Between a drone's motor and its two folding blades sits this piece. The rotor's axis and the motor's top face are the datum.

- Motor: four M3 threads on a 24 mm circle round a 10 mm spigot that stands 3 high.
- Blades pivot 33 mm either side of the axis. Each root is 28 mm across, with a round end and straight flanks, and turns on an 8 mm steel bush 12 long. An M5 screw clamps the bush from above.
- A cover plate lies on the bushes and ties their upper ends. M3 screws pass through it into the motor.
- Each blade must swing at least 90 degrees to either side, then meet a stop.
- At 5,700 rpm a blade pulls outward with 2.4 kN, shared about equally with the cover plate. Lift is 120 N, half of it on each blade about 200 mm beyond its pivot; torque is 4 N m at most.
- 1,800 a year; spray and dust.

The blades' pull governs. Half of 2.4 kN reaches the hub at each pivot. With arms 22 wide and 5 thick, the section beside the M5 thread is (22 - 5) x 5 = 85 mm², so the stress is 14 MPa. Lift tips each blade up with 60 x 0.2 = 12 N m. Over the 16 mm between hub arm and cover that adds at most 0.75 kN here, which makes 23 MPa. The 5 mm also gives the screw its thread.

The middle stays 17 high, level with the tops of the bushes, so the cover plate lies flat on all three. That block is the blades' stop too. It ends 18.1 mm from the axis, 0.9 short of the round root, and its corners catch the straight flanks at 94.5 degrees.

I mill it from 6061-T6 bar in two set-ups, so that bore, pivots and blade seats share one clamping and the rotor starts near balance. The boss is 34 across round the M3 holes, with 4 mm fillets into the arms. Two 4 mm cross-holes pass through it. They start on a curved flank, so the jig must guide the drill.

The part in CadQuery (millimetres):

```python
"""Hub."""

from math import cos, radians, sin
import cadquery as cq

M3_CLEAR = 3.4
SHAFT_D = 10
PIVOT_R = 33
ROOT_D = 28
PIVOT_D = 5
BUSH_L = 12
HUB_W = 22
HUB_BOSS_D = 34
HUB_BASE = 5
HUB_PCD = 24
HUB_FILLET = 4
HUB_WINDOW_D, HUB_WINDOW_Z = 4, 9
HUB_H = HUB_BASE + BUSH_L
HUB_SCREWS = [(HUB_PCD / 2 * cos(radians(a)), HUB_PCD / 2 * sin(radians(a))) for a in range(45, 360, 90)]
HUB_WINDOWS = [y for x, y in HUB_SCREWS if x > 0]
BLADE_STOP = 94.5
HUB_BLOCK_Y = PIVOT_R - (ROOT_D / 2 + HUB_W / 2 * sin(radians(BLADE_STOP - 90))) / cos(radians(BLADE_STOP - 90))


def hub_body():
    arms = cq.Workplane("XY").slot2D(2 * PIVOT_R + HUB_W, HUB_W, 90).extrude(HUB_H)
    boss = cq.Workplane("XY").circle(HUB_BOSS_D / 2).extrude(HUB_H)
    return (
        arms.union(boss)
        .edges("|Z")
        .filter(lambda e: 1 < abs(e.Center().y) < HUB_BOSS_D / 2)
        .fillet(HUB_FILLET)
    )


blocks = (
    cq.Workplane("XY", origin=(0, 0, HUB_BASE))
    .pushPoints([(0, s * (HUB_BLOCK_Y + HUB_W)) for s in (-1, 1)])
    .box(HUB_BOSS_D, 2 * HUB_W, HUB_H, centered=(True, True, False))
)
windows = (
    cq.Workplane("YZ")
    .pushPoints([(y, HUB_WINDOW_Z) for y in HUB_WINDOWS])
    .circle(HUB_WINDOW_D / 2)
    .extrude(HUB_BOSS_D, both=True)
)

hub = (
    hub_body()
    .cut(blocks)
    .faces(">Z")
    .workplane(origin=(0, 0, 0))
    .tag("top")
    .hole(SHAFT_D)
    .workplaneFromTagged("top")
    .pushPoints(HUB_SCREWS)
    .hole(M3_CLEAR)
    .workplaneFromTagged("top")
    .pushPoints([(0, -PIVOT_R), (0, PIVOT_R)])
    .hole(PIVOT_D)
    .cut(windows)
)

result = hub
```
